A gearmotor stands upright above a vacuum chamber and turns the sample stage. A single upright post holds it, off to one side, and we need the piece between post and motor. It works in room air. Twelve a year.

Take the motor's axis and its downward mounting face as datum. The face is 49 mm across, with a boss 12 mm in diameter and 3 mm long at its centre. It has three M4 threads, 8 mm deep, evenly spaced at 20 mm radius. The post is 6.35 mm in diameter and stands under one of them; its M4 stud rises 10 mm above its shoulder and must reach the motor's thread. A turning coupling, 12 mm across with screws that sweep 13.3 mm, begins 6.5 mm below the face.

The motor weighs 0.45 kg and gives 1.2 N·m at its peak, all of which the post must hold.

One M4 stud screwed straight into the motor would hold it by a 6.35 mm shoulder alone. A plate across the whole face, held by two more M4 screws, gives that shoulder a firm seat and ties it to all three threads.

The thickness is 4.76 mm. That contains the 3 mm boss, leaves 5.2 mm of the stud for the motor's thread, and stays 1.7 mm clear of the coupling.

At 20 mm radius, 1.2 N·m puts 60 N on the post. Against the side of the hole, 60 N / (4 × 4.76 mm²) is 3 MPa, so aluminium 6061-T6 is ample.

The plate is a 57 mm disc with a 12.5 mm hole for the boss and three 4.5 mm holes. Each small hole keeps 6.2 mm of metal to the rim, enough for a screw head or the post's shoulder to sit fully on the plate. The outline is laser-cut and the screw holes are drilled, which needs no tooling for 12 a year.

The model, in OpenSCAD:

```openscad
// Stage motor plate. z = 0 is its underside, where the post's shoulder bears;
// the motor's mounting face lies on its top, at z = MOTOR_PLATE_T.

$fn = 96;

MOTOR_PLATE_T = 4.76;
MOTOR_POST_R = 20;
MOTOR_POST_ANGLE = 262;
MOTOR_PLATE_D = 57;
CLEARANCE_M4 = 4.5;

module stage_motor_plate() {
    linear_extrude(MOTOR_PLATE_T)
        difference() {
            circle(d = MOTOR_PLATE_D);
            circle(r = 6.25);
            for (i = [0:2])
                rotate(MOTOR_POST_ANGLE + i * 120)
                    translate([MOTOR_POST_R, 0])
                        circle(d = CLEARANCE_M4);
        }
}

stage_motor_plate();
```
